The moving gun head of a pallet machine has two posts of 40 x 40 x 2.5 mm square steel tube, with outside corners of 3.75 mm radius. Their tops are open. One of them has to carry an air regulator, which stands upright on the post's axis on an M8 stud 8 mm long. It weighs 180 g and has two 8 mm hoses, which might be snagged with 50 N at 16 mm above its foot. The other post should offer the same seat for other air gear.

The regulator's foot is 34 mm square and needs a flat face. Nothing may stick out beyond the tube's sides, because hoses slide past. The head starts and stops at every board. 120 pieces a year.

One plate can close the tube and hold the stud. It is laser-cut from S235 to the tube's own outline, 40 x 40 mm with 3.75 mm corners, so it ends flush with the sides. It is welded on round the outside seam, the bead is ground flush with the tube's sides so that no hose catches on it, and the plate is painted with the post.

The stud sets the thickness. A 3 mm cover would give an M8 thread, with its 1.25 mm pitch, only 2.4 turns. At 8 mm the whole stud engages, with more than six turns, and its tip doesn't go past the plate.

The load is small: 50 N x 16 mm is 0.8 N m, and the regulator's square foot rests on the flat top. The tapped hole is in the middle, so the plate fits either way up and in any of four positions. Both posts get the same part.

The part in CadQuery (millimetres):

```python
"""Upright cap."""

import cadquery as cq

TUBE_CORNER = 1.5  # outer radius, in walls
LIGHT = 40
LIGHT_TUBE = (LIGHT, LIGHT, 2.5)
UPRIGHT_CAP_T = 8

result = (
    cq.Workplane("XY")
    .rect(LIGHT, LIGHT)
    .extrude(UPRIGHT_CAP_T)
    .edges("|Z")
    .fillet(TUBE_CORNER * LIGHT_TUBE[2])
    .faces(">Z")
    .workplane(origin=(0, 0, 0))
    .hole(8)
)
```
